This plate carries the first stations of a progressive die for 2.5 mm copper strip. Datum: the shoe's middle; x right, y against the feed, z up from the plate's underside. Sizes in mm.

- Strip level: z 25.
- Room: x −71 to 107, y 50 to 220.
- Shoe below, through a backing plate: M8 threads at x −51/79, y 60.5/129/197; 8 mm dowels at x −28.5/56.5, y 92.5/163.
- Guide bushes, 20 outside: x −47.5/75.5, y 91/167.5.
- Stop buttons, 12.8 with heads 15 x 5 below: x −28.5/56.5, y 71/129/187. They take the stripper's 5.6 kN.
- Cutting insert 39 x 31.5 x 25, corner at (−7.5, 103); 10 wide ears, 22.5 high, round (−11.5, 120) and (35.5, 126).
- Sprung lifters, headed below: 4.9 x 11.9 at (7.5/29, 159/195.5) and (8.5, 86); round 4 at (30, 100).
- Anvil 5, head 7 x 5 below: (14.75, 94.75).
- Pilots 7.5: x 24, y 58/74.75/91.5.
- Strip rails on top, M4 screws: x −6.5, y 159/188.5; x −4.5, y 70/83.5; x 41.5, y 70/91/154/190. Their 4 mm dowels: x −6.5, y 148/200; x −4.5, y 60/93; x 41.5, y 60/101/143.5/172/201.
- 12 a year.

Strip is pressed flat on this plate at every stroke and the insert must not shift in it, so it is D2, hardened. It is milled and drilled soft, then ground, and the insert's pocket is wire-cut after hardening, when the steel no longer moves. So are the lifters' openings, whose slots have square corners that no cutter can mill, and the holes for dowels, bushes and anvil: hardening can shift holes 85 mm apart by 0.04 mm, and the shoe dowels have only 0.03 mm of play.

The insert's height sets the thickness at 25 mm. The outline, 156 x 160.5 mm, holds the outer screws and stays inside the room given.

The insert's pocket goes right through, so the wire can cut it and the backing plate carries the cutting force. Its ear recesses are 10.5 mm wide, which leaves 0.25 mm round each ear: only the insert's straight sides locate it.

Stop buttons and anvil drop in from below, and 5 mm deep recesses keep their heads captive. Screw heads lie 8.5 mm deep, below the strip. Shoe dowel holes are 8.04 mm, so the plate lifts off its dowels for service. Pilot holes are 7.8 mm, 0.15 mm clear a side.

The model, in CadQuery:

```python
"""Entry die plate."""

import cadquery as cq


def pairs(offset, *ys):
    """Places on both sides of the modules' centre line."""
    return [(MODULE_X + side * offset, y) for y in ys for side in (-1, 1)]


def station(number, offset=(0, 0)):
    return PILOT_X + offset[0], FIRST_Y - number * FEED + offset[1]


PITCH = {4: 0.7}
TAP_DRILL = {4: 3.3}
THREAD_DEPTH = {4: 10}
CLEARANCE = {8: 9}
COUNTERBORE = {8: 14}
SINK = 8.5  # M8 heads lie this deep
DOWEL_D = 8
RAIL_DOWEL_D = 4
EDGE = 0.8
DEBURR = 0.25
CORNER_R = 1  # takes the edge off the plates' upright corners
SLIP = 0.03
DOWEL_OVER = 0.01
CUT_GAP = 0.15
FEED, FIRST_Y, PILOT_X = 16.75, 125, 24
SMALL = (-9.25, 3.25)  # the M3 hole of the terminal, from its M8 hole
LARGE_D = 7.5
DIE_T = 25
MODULE_X, MODULE_W, MODULE_END, UNIT_Y = 14, 156, 211, 11
DIE_MARK_D = 2
MARK_DEPTH = 2
BUSH_D = 20
STOP_D = 13
STOP_HEAD_D = 15
HEAD_H = 5
PIN_D = 4
LIFTER_W = 5
LIFTER_L = 12
RAIL_W = 13
SHANK_D = 5
SHANK_HEAD_D = 7
LEDGE_D = {4: 10.5}
PILOT_HOLE_D = LARGE_D + 2 * CUT_GAP
DIE_GAP = 79
LEFT = MODULE_X - MODULE_W / 2
INNER = UNIT_Y + DIE_GAP / 2

# middle, screws and dowels
RAILS = {
    "Entry left rail": (0 - RAIL_W / 2, (188.5, 159), (200, 148)),
    "Entry right rail": (35 + RAIL_W / 2, (190, 154), (201, 172, 143.5)),
    "Middle left rail": (2 - RAIL_W / 2, (83.5, 70), (93, 60)),
    "Middle right rail": (35 + RAIL_W / 2, (91, 70), (101, 60)),
}
rail_screws = [(x, y) for x, screws, _ in RAILS.values() for y in screws]
rail_dowels = [(x, y) for x, _, dowels in RAILS.values() for y in dowels]

pilot_holes = [station(k) for k in range(2, 5)]
screws = pairs(65, 197, 129, 60.5)
guides = pairs(61.5, 167.5, 91)
dowels = pairs(42.5, 163, 92.5)
stops = pairs(42.5, 187, 129, 71)
marks = [(88, 207)]
flat_lifters = [(7.5, 195.5), (29, 195.5), (7.5, 159), (29, 159), (8.5, 86)]
round_lifters = [(30, 100)]

# The pierce insert's pocket, with an ear under each screw
x0, x1, y0, y1 = -7.5, 31.5, 103, 134.5
EAR_L = 5
ears = (
    cq.Workplane("XY")
    .pushPoints([(-11.5 + EAR_L / 2, 120), (35.5 - EAR_L / 2, 126)])
    .slot2D(EAR_L + LEDGE_D[4], LEDGE_D[4])
    .extrude(DIE_T)
)
pocket = (
    cq.Workplane("XY")
    .box(x1 - x0, y1 - y0, DIE_T, centered=False)
    .translate((x0, y0, 0))
    .union(ears)
    .edges("|Z")
    .edges(cq.selectors.BoxSelector((x0 - 1, y0 + 1, -1), (x1 + 1, y1 - 1, DIE_T + 1)))
    .fillet(0.5)
)

# A plate with the edges of both faces chamfered
plate = (
    cq.Workplane("XY")
    .box(MODULE_W, MODULE_END - INNER, DIE_T, centered=False)
    .translate((LEFT, INNER, 0))
    .edges("|Z")
    .fillet(CORNER_R)
    .faces("<Z or >Z")
    .edges()
    .chamfer(EDGE)
)

# Holes with broken edges at the top
plate = (
    plate.faces(">Z")
    .workplane(origin=(0, 0, DIE_T))
    .pushPoints(screws)
    .cboreHole(CLEARANCE[8], COUNTERBORE[8], SINK)
    .pushPoints(dowels)
    .hole(DOWEL_D + DOWEL_OVER + SLIP)
    .pushPoints(guides)
    .hole(BUSH_D)
    .pushPoints(stops)
    .hole(STOP_D)
    .pushPoints(pilot_holes)
    .hole(PILOT_HOLE_D)
    .faces(">Z")
    .edges("%CIRCLE")
    .filter(lambda e: e.radius() > CORNER_R)
    .chamfer(DEBURR)
)

# Lifters, marks, rails and the anvil's hole
plate = (
    plate.faces(">Z")
    .workplane(origin=(0, 0, DIE_T))
    .pushPoints(round_lifters)
    .hole(PIN_D)
    .pushPoints(marks)
    .hole(DIE_MARK_D, MARK_DEPTH)
    .pushPoints(flat_lifters)
    .rect(LIFTER_W, LIFTER_L)
    .cutThruAll()
    # Tapped from the top, and drilled three pitches further
    .pushPoints(rail_screws)
    .hole(4, THREAD_DEPTH[4])
    .pushPoints(rail_screws)
    .hole(TAP_DRILL[4], THREAD_DEPTH[4] + 3 * PITCH[4])
    .pushPoints(rail_dowels)
    .hole(RAIL_DOWEL_D)
    .pushPoints([station(2, SMALL)])
    .hole(SHANK_D)
)

# Room for the heads in the underside
stop_heads = cq.Workplane("XY").pushPoints(stops).circle((STOP_HEAD_D + 0.5) / 2).extrude(HEAD_H)
shank_head = cq.Workplane("XY").pushPoints([station(2, SMALL)]).circle((SHANK_HEAD_D + 0.5) / 2).extrude(HEAD_H)

result = plate.cut(stop_heads).cut(shank_head).cut(pocket)
```
